A sealed speed controller sits inside a cast motor pod on a drone's arm, and its heat has to get out through the pod's floor. The floor has a window, 20 × 14 mm. The controller's raised heat pad, 19 × 13 mm, fills the window and ends level with the outside.

Please design the piece that closes this window from outside and carries the heat into the passing air. Measured from the window's centre, the controller has M2.5 threads at (±14, ±8) mm, and the floor is drilled through at the same points. The flat area outside runs 13 mm to each side, 30 mm toward the body and 20 mm toward the arm's tip. Rain and dust reach it. There is no load but the pull of its screws. Yearly need: 800.

Heat must cross this piece and spread, and nothing else loads it, so a thin flat sheet of aluminium does the job. I take 1 mm 5052-H32, laser-cut with its holes and anodised; 800 a year of so plain a shape need no tool.

The lid is 36 × 24 mm. That overlaps the window by 8 mm at the ends and 5 mm at the sides, and stays inside the flat area. Four 2.9 mm holes at (±14, ±8) let M2.5 screws run through lid and floor into the controller. The same screws therefore close the window and hold the controller. They don't press the heat pad on the lid, since the floor is clamped between the two and the pad ends only level with it. If the cast floor is 0.1 mm too thick, the air left over the pad's 247 mm² costs 0.0001 / (0.026 × 0.000247) = 16 K per watt. So thermal putty must go on the pad before the lid is screwed down; at 3 W/(m K) it brings the same gap to 0.14 K per watt. The metal left between each hole and the edge is 2.5 mm. Corners are rounded to 3 mm.

CAD program (CadQuery, mm):

```python
"""Pod lid."""

import cadquery as cq

CLEAR = {2: 2.4, 2.5: 2.9, 3: 3.4, 4: 4.5, 5: 5.5}
LID_L = 36
LID_W = 24
LID_T = 1
LID_SCREW_AT = (14, 8)


def four(x, y, about=(0, 0)):
    return [(about[0] + i * x, about[1] + j * y) for i in (1, -1) for j in (1, -1)]


result = (
    cq.Workplane("XY")
    .box(LID_L, LID_W, LID_T, centered=(True, True, False))
    .edges("|Z")
    .fillet(3)
    .faces(">Z")
    .workplane(origin=(0, 0, LID_T))
    .pushPoints(four(*LID_SCREW_AT))
    .hole(CLEAR[2.5])
)
```
